This part joins a floor scrubber's wiper to its lifting arms. Origin: centre of the wiper's suction port, on its flat top face; y to the rear, z up.

- Arms: two, 74 mm wide, on 8 mm pins at y -52, z 37 and 72. The pins' clips are 81.8 mm apart.
- Wiper: held by two M6 knobs at x ±110, y -4. It must slide off rearwards once they are loosened, with the part lowered; raised, the fork below stops it after 11 mm.
- A 32 mm rubber elbow passes down at the origin.
- Lifting rope: M5 stud at y -65, pull up to 200 N.
- Two 40 mm support wheels on M6 axles at x ±153.5 (inner faces), y -59, z -21, adjustable by 2 mm up and down.
- When raised, the part is centred by a fixed fork at y 35, with a throat 13 mm wide.
- Worst load: 390 N rearwards at the blades' edge, z -44.
- Wet; 1,500 a year.

All these points hang on one flat face, so one plate can collect them, with folds where something stands upright. I cut it from 3 mm S235, bend it and powder-coat it.

Two cheeks fold up to take the arms, 75 mm apart inside and 81 mm outside, which suits the clips. A caught blade bends them at the lower pin: 390 N x 81 mm = 32 N m. Two cheeks 23 mm wide, less the pin hole, give about 500 mm³, so 64 MPa. The weakest place is the plate just behind them, 69 mm wide: 390 N x 45 mm over 69 x 3² / 6 = 104 mm³ gives 170 MPa, still below the yield of 235.

Two ears fold down at the sides for the wheels. Their axle slots are upright and allow 2 mm either way. The knob slots are 6.6 mm wide and open to the rear, so the knobs need only loosening and stay on the wiper.

A 12 mm tongue at the rear enters the fork with 0.5 mm each side. The elbow's hole is 32.5 mm. Pin holes are drilled through both cheeks after bending, to keep them in line. They are 8.1 mm, so they are plugged while the part is coated: even 0.06 mm of powder on the wall would leave 7.98 mm for an 8 mm pin.

The part in CadQuery (millimetres):

```python
"""Carrier. Its ears carry the gauge wheels in upright slots; the squeegee slides in from the rear on its loosened knobs.

Drawn raised, in the machine's coordinates: the brief's origin lies at x 0, y 191, z 65 here.
"""

import math
import cadquery as cq

LINK_L = 90
LINK_W = 72
LINK_RISE = 9
LINK_STACK = 35
LINK_RUN, LINK_LIFT = LINK_L * math.cos(math.radians(LINK_RISE)), LINK_L * math.sin(math.radians(LINK_RISE))
CHEEK_X = LINK_W / 2 + 1.5  # inner face of the brackets that carry the links
PIN_HOLE = 8.1
SQUEEGEE_PIVOT_Y, SQUEEGEE_PIVOT_Z = 50, 88
SQUEEGEE_ROPE_Y = 126
FORK_Y = 226
TONGUE_W = 12
ARC_Y = 191
CHANNEL_Z = 65
BLADE_Z = 21
KNOB_X = 110
KNOB_Y = ARC_Y - 4
ELBOW_D = 32
LAY_OVER = 3
GAUGE_X = 153.5
GAUGE_Y = 132
GAUGE_D = 40
GAUGE_SET = 2
GAUGE_Z = BLADE_Z + LAY_OVER + GAUGE_D / 2
SHEET = 3


def corner(x, y, z):
    return cq.selectors.NearestToPointSelector((x, y, z))


y, ear, bend = SQUEEGEE_PIVOT_Y + LINK_RUN, GAUGE_X - 1.5, GAUGE_X - 6
top, edge, neck = SQUEEGEE_PIVOT_Z + LINK_LIFT + LINK_STACK + 11, CHEEK_X - 3, ARC_Y + 23
pin_z = SQUEEGEE_PIVOT_Z + LINK_LIFT

# A channel of 3 mm sheet that takes the links between its cheeks
outer_x, floor_z = CHEEK_X + SHEET, CHANNEL_Z + SHEET
cheeks = (
    cq.Workplane("XZ", origin=(0, y + 11, 0))
    .polyline([
        (-outer_x, top), (-outer_x, CHANNEL_Z), (outer_x, CHANNEL_Z), (outer_x, top),
        (CHEEK_X, top), (CHEEK_X, floor_z), (-CHEEK_X, floor_z), (-CHEEK_X, top),
    ])
    .close()
    .extrude(23)
    .edges("|Y").edges(">>Z[1]").fillet(SHEET)
    .edges("|Y").edges("<Z").fillet(2 * SHEET)
    .edges("|X").edges(">Z").fillet(10)
)

# Right half of the plate; a corner's third number is its radius
half = [
    (0, SQUEEGEE_ROPE_Y - 10, 0),
    (16, SQUEEGEE_ROPE_Y - 10, 5),
    (edge, y - 12, 0),
    (edge, 156, 2.5),
    (128, 156, 3),
    (128, GAUGE_Y - 14, 5),
    (bend, GAUGE_Y - 14, 0),
    (bend, KNOB_Y + 14, 15),
    (KNOB_X - 20, KNOB_Y + 16, 0),
    (30, neck, 10),
    (TONGUE_W / 2, neck, 4),
    (TONGUE_W / 2, FORK_Y + 3, 2),
    (0, FORK_Y + 3, 0),
]
plate = (
    cq.Workplane("XY", origin=(0, 0, CHANNEL_Z))
    .polyline([(px, py) for px, py, _ in half])
    .close()
    .extrude(SHEET)
)
for px, py, radius in half:
    if radius:
        plate = plate.edges("|Z").edges(corner(px, py, CHANNEL_Z + SHEET / 2)).fillet(radius)

# Ear, bent down from the plate
inner_x = GAUGE_X - SHEET
ear_sheet = (
    cq.Workplane("XZ", origin=(0, GAUGE_Y + 14, 0))
    .polyline([
        (bend - 5, floor_z), (GAUGE_X, floor_z), (GAUGE_X, GAUGE_Z - 12),
        (inner_x, GAUGE_Z - 12), (inner_x, CHANNEL_Z), (bend - 5, CHANNEL_Z),
    ])
    .close()
    .extrude(28)
    .edges("|Y").edges(corner(inner_x, GAUGE_Y, CHANNEL_Z)).fillet(SHEET)
    .edges("|Y").edges(corner(GAUGE_X, GAUGE_Y, floor_z)).fillet(2 * SHEET)
)

# Slots for the squeegee's knob and the gauge wheel
knob_slot = (
    cq.Workplane("XY", origin=(KNOB_X, KNOB_Y + 15, CHANNEL_Z - 1))
    .slot2D(30 + 6.6, 6.6, 90)
    .extrude(5)
)
gauge_slot = (
    cq.Workplane("YZ", origin=(ear - 2, GAUGE_Y, GAUGE_Z))
    .slot2D(2 * GAUGE_SET + 6.6, 6.6, 90)
    .extrude(4)
)
wings = plate.union(ear_sheet).cut(knob_slot).cut(gauge_slot).mirror("YZ", union=True)

# Holes for the link pins, the elbow and the rope
pin_holes = (
    cq.Workplane("YZ")
    .pushPoints([(y, pin_z), (y, pin_z + LINK_STACK)])
    .circle(PIN_HOLE / 2)
    .extrude(60, both=True)
)
elbow_hole = cq.Workplane("XY", origin=(0, ARC_Y, CHANNEL_Z - 1)).circle((ELBOW_D + 0.5) / 2).extrude(5)
rope_hole = cq.Workplane("XY", origin=(0, SQUEEGEE_ROPE_Y, CHANNEL_Z - 1)).circle(5.5 / 2).extrude(5)

carrier = cheeks.union(wings).cut(pin_holes).cut(elbow_hole).cut(rope_hole)

result = carrier
```
